Two upright walls carry the body of a 10 kg search rover on axles 416 mm apart; we need 20 walls a year. Measured from mid-length at the foot line, in mm: 6 mm axle plates lie under the wall, with slots 16.4 × 6.8 at ±208. A 6 mm deck has its top at 124, on five 20 wide fingers at 40 pitch. A floor from 47 to 53 enters with three 24 wide tabs at 100 pitch. End panes slope at 58° from toes at ±230, and covers of radius 65 turn onto the deck.

At both ends M3 screws pass at (186.6, 34.2), (165.4, 68.1), (156.8, 99.3) and (119.5, 115.9), and 5 mm pins at (196.2, 18.9) and (176.0, 51.2). More M3 screws pass at (±34, 100), and a 6.35 antenna socket at (−68, 93). Ground may rise to 10 between the axles. A satellite receiver inside must not be screened.

The receiver rules out metal, and an outline full of slots suits laser cutting, so this is 6 mm extruded acrylic. Strength is no issue: half the weight at mid-span gives 49 × 416 / 4 = 5,100 Nmm, and the 64 mm of wall between floor slot and deck notch sees little over 1 MPa.

The wall is an arch. Its crown at 41 mm is well above the ground's 10 and still leaves 5.4 mm under the floor slots at their relieved corners. The crown's corners have a 45 mm radius, because acrylic cracks from sharp inner corners; the closed slots get 0.6 mm reliefs for the same reason. So do the deck notches and the roots of the foot tabs, which would otherwise have 14 sharp inner corners.

A 16 mm tab at each foot drops into the axle plate, with a 0.8 mm lead-in. Deck notches and floor slots are 0.4 mm wider than their tabs. Extruded sheet may come 0.4 mm thicker than its name, and such a floor would have no play left in slots 6.4 mm high, so the floor slots are 6.8 mm high, upward from 47 mm. Screw holes are 3.4 mm, and pin holes 5.4 mm. Both leave 0.2 mm all round, so the pins locate the end trays no closer than the screws do, but hold them in place until the screws are in.

The model, in CadQuery:

```python
"""Side plate, drawn lying flat: x runs along the wall from mid-length, y up from the foot line, z through the sheet."""

import math
import cadquery as cq

WHEELBASE = 416
ANTENNA_Y, ANTENNA_Z = -68, 193
PLAY = 0.2  # each side of a pane or a printed tab
CUT_PLAY = 0.4  # between laser-cut tab and slot
SHEET_OVER = 0.4  # extruded acrylic may come this much thicker than its name
M3_CLEAR = 3.4
TAB_LEAD_IN = 0.8
RELIEF_R = 0.6  # in the inner corners of slots, notches and tab roots, against cracks
SHEET = 6
FOOT_Z, BELLY_Z, DECK_Z = 100, 141, 224  # above the ground: top of the axle plates (the foot line), crown of the arch, top of the deck
SLOPE = 58
SHOULDER_R, ARCH_R = 65, 45
CROSS_W = 44
TOE_Y = WHEELBASE / 2 + CROSS_W / 2
FOOT_TAB = 16
SIN, COS = math.sin(math.radians(SLOPE)), math.cos(math.radians(SLOPE))
RISE = DECK_Z - FOOT_Z
LEG_T = CROSS_W * SIN  # a leg's thickness, square to its slope
SHOULDER_V = RISE / SIN - SHOULDER_R * math.tan(math.radians(SLOPE / 2))  # up the slope, where the shoulder's curve begins
FINGER, FINGER_PITCH, FINGERS = 20, 40, 5
PAYLOAD_Y = 34  # the two M3 screws under the deck, each side of mid-length
CLEAT_DROP = 18
FLOOR_Z = BELLY_Z + 2 * SHEET  # its top
FLOOR_TAB, FLOOR_TAB_PITCH, FLOOR_TABS = 24, 100, 3
RIB_N = 8
RIB_ANGLES = (93, 135)
SPIGOT_V = (34, 72)
SPIGOT_D = 5
BRACE_SCREW_V = (52, 92)
SMA_HOLE = 6.5
SIDES = (-1, 1)


def leg(v, n):
    """A point of a leg's section, from its toe: inward and upward."""
    return v * COS + n * SIN, v * SIN - n * COS


def polar(radius, angle, centre=(0, 0)):
    return centre[0] + radius * math.cos(math.radians(angle)), centre[1] + radius * math.sin(math.radians(angle))


SHOULDER_CENTRE = leg(SHOULDER_V, SHOULDER_R)
RIBS = [polar(SHOULDER_R - RIB_N, angle, SHOULDER_CENTRE) for angle in RIB_ANGLES]
BRACE_SCREWS = [leg(v, LEG_T / 2) for v in BRACE_SCREW_V]


def mortise(length, width):
    """The slot for a tab, with play and relieved corners."""
    length, width = length + CUT_PLAY, width + CUT_PLAY
    corners = cq.Workplane("XY").rect(length, width, forConstruction=True).vertices().circle(RELIEF_R).extrude(SHEET)
    return cq.Workplane("XY").rect(length, width).extrude(SHEET).union(corners)


floor_slot = mortise(FLOOR_TAB, SHEET + SHEET_OVER).val()
belly = BELLY_Z - FOOT_Z
heel = TOE_Y - CROSS_W
half = [(heel - belly * COS / SIN, belly), (heel, 0), (TOE_Y, 0), (TOE_Y - RISE * COS / SIN, RISE)]

foot_tabs = (
    cq.Workplane("XY")
    .pushPoints([(s * WHEELBASE / 2, -SHEET / 2) for s in SIDES])
    .rect(FOOT_TAB, SHEET)
    .extrude(SHEET)
)
foot_reliefs = (
    cq.Workplane("XY")
    .pushPoints([(s * WHEELBASE / 2 + t * FOOT_TAB / 2, 0) for s in SIDES for t in SIDES])
    .circle(RELIEF_R)
    .extrude(SHEET)
)
finger_notches = (
    cq.Workplane("XY")
    .center(0, RISE)
    .rarray(FINGER_PITCH, 1, FINGERS, 1)
    .rect(FINGER + CUT_PLAY, 2 * SHEET)
    .extrude(SHEET)
)
finger_reliefs = (
    cq.Workplane("XY")
    .pushPoints(
        [
            ((i - (FINGERS - 1) / 2) * FINGER_PITCH + s * (FINGER + CUT_PLAY) / 2, RISE - SHEET)
            for i in range(FINGERS)
            for s in SIDES
        ]
    )
    .circle(RELIEF_R)
    .extrude(SHEET)
)
floor_slots = (
    cq.Workplane("XY")
    .center(0, FLOOR_Z - FOOT_Z - SHEET / 2 + (SHEET_OVER + CUT_PLAY) / 2)
    .rarray(FLOOR_TAB_PITCH, 1, FLOOR_TABS, 1)
    .eachpoint(lambda loc: floor_slot.moved(loc))
)

plate = (
    cq.Workplane("XY")
    .polyline(half + [(-y, z) for y, z in reversed(half)])
    .close()
    .extrude(SHEET)
    .edges("|Z").edges(">>Y[1]").fillet(ARCH_R)
    .edges("|Z").edges(">Y").fillet(SHOULDER_R)
    .union(foot_tabs)
    .edges("|Z").edges("<Y").chamfer(TAB_LEAD_IN)
    .cut(foot_reliefs)
    .cut(finger_notches)
    .cut(finger_reliefs)
    .cut(floor_slots)
)
plate = (
    plate.faces(">Z")
    .workplane(origin=(0, 0, SHEET))
    .pushPoints([(s * (TOE_Y - y), z) for y, z in BRACE_SCREWS + RIBS for s in SIDES])
    .hole(M3_CLEAR)
    .pushPoints([(s * (TOE_Y - y), z) for y, z in [leg(v, LEG_T / 2) for v in SPIGOT_V] for s in SIDES])
    .hole(SPIGOT_D + 2 * PLAY)
    .pushPoints([(s * PAYLOAD_Y, RISE - SHEET - CLEAT_DROP) for s in SIDES])
    .hole(M3_CLEAR)
    .pushPoints([(ANTENNA_Y, ANTENNA_Z - FOOT_Z)])
    .hole(SMA_HOLE)
)

result = plate
```
